- Function: the tip of a sounding rod, which is pressed and screwed into soil to measure its resistance.
- Shape by JIS A 1221: a four-edged point 200 mm long, 33.3 mm at its widest, with one right-hand twist over its length.
- Above it, a 20 mm neck of the rod's diameter, 19.05 mm.
- Joint to the rod: M14 x 1.5. The rod has the female thread, 24 mm deep, of which the first 3 mm are a plain mouth 14.3 mm wide, and its flat end seats on the neck.
- Loads from the machine: 210 N·m of torque, 1.0 kN of thrust and 1.5 kN of pull.
- It grinds through sand and gravel, and strikes stones.
- 60 a year.

The standard fixes the outside, so the choice is how to make a twisted, tapering square. Forging and twisting needs dies and a jig, which 60 pieces a year hardly justify. Investment casting gives the twist and taper directly, and only the stud and the shoulder under it are then turned, and the stud threaded.

The material is 42CrMo4, hardened right through and tempered to 40 HRC, where it yields at about 1100 MPa. Wear asks for this, and so does the joint. The machine turns the way that tightens it, so its torque also stretches the stud. With a friction of 0.12, the seat on the neck's shoulder takes nearly half of the 210 N·m, and the stud is drawn with 98 kN. It then sees 790 MPa in tension and 285 MPa in shear, together about 930 MPa; a softer temper would let it yield.

The section grows from 3 mm across corners at the tip to 33.3 mm at 150 mm, then narrows to 27.6 mm at the top, where it meets the 19.05 mm neck. The stud is 20 mm long, so it stays clear of the bottom of the rod's 24 mm thread, and its own thread ends 2.5 mm short of the shoulder, inside the rod's mouth. So the shoulder always seats. A 1 mm chamfer starts it.

The part in CadQuery (millimetres):

```python
"""Screw point."""

from math import cos, radians, sin
import cadquery as cq

ROD_D = 19.05
ROD_THREAD = 14
ROD_STUD = 20
POINT_L, POINT_NECK, POINT_D = 200, 20, 33.3  # JIS A 1221
POINT_WIDTHS = [(0, 3), (25, 10), (50, 16.5), (75, 22.5), (100, 27.5), (125, 31.5), (150, POINT_D), (175, 31.5), (200, 27.6)]


def polar(r, angle):
    return r * cos(radians(angle)), r * sin(radians(angle))


def rod_blank(length):
    """A length of rod with its male thread on top."""
    return (
        cq.Workplane("XY")
        .circle(ROD_D / 2)
        .extrude(length)
        .faces(">Z")
        .workplane()
        .circle(ROD_THREAD / 2)
        .extrude(ROD_STUD)
        .faces(">Z")
        .edges()
        .chamfer(1)
    )


POINT_LEVELS = [POINT_L * k / 24 for k in range(25)]


def point_corners(z):
    """The square section of the screw point at z above its tip: one right-hand twist over its length."""
    (a, wa), (b, wb) = next(pair for pair in zip(POINT_WIDTHS, POINT_WIDTHS[1:]) if z <= pair[1][0])
    return [polar((wa + (wb - wa) * (z - a) / (b - a)) / 2, 360 * z / POINT_L + 90 * k) for k in range(4)]


sections = [
    cq.Wire.makePolygon([cq.Vector(x, y, z) for x, y in point_corners(z)], close=True)
    for z in POINT_LEVELS
]
point = cq.Workplane(obj=cq.Solid.makeLoft(sections))

result = point.union(rod_blank(POINT_NECK).translate((0, 0, POINT_L)))
```
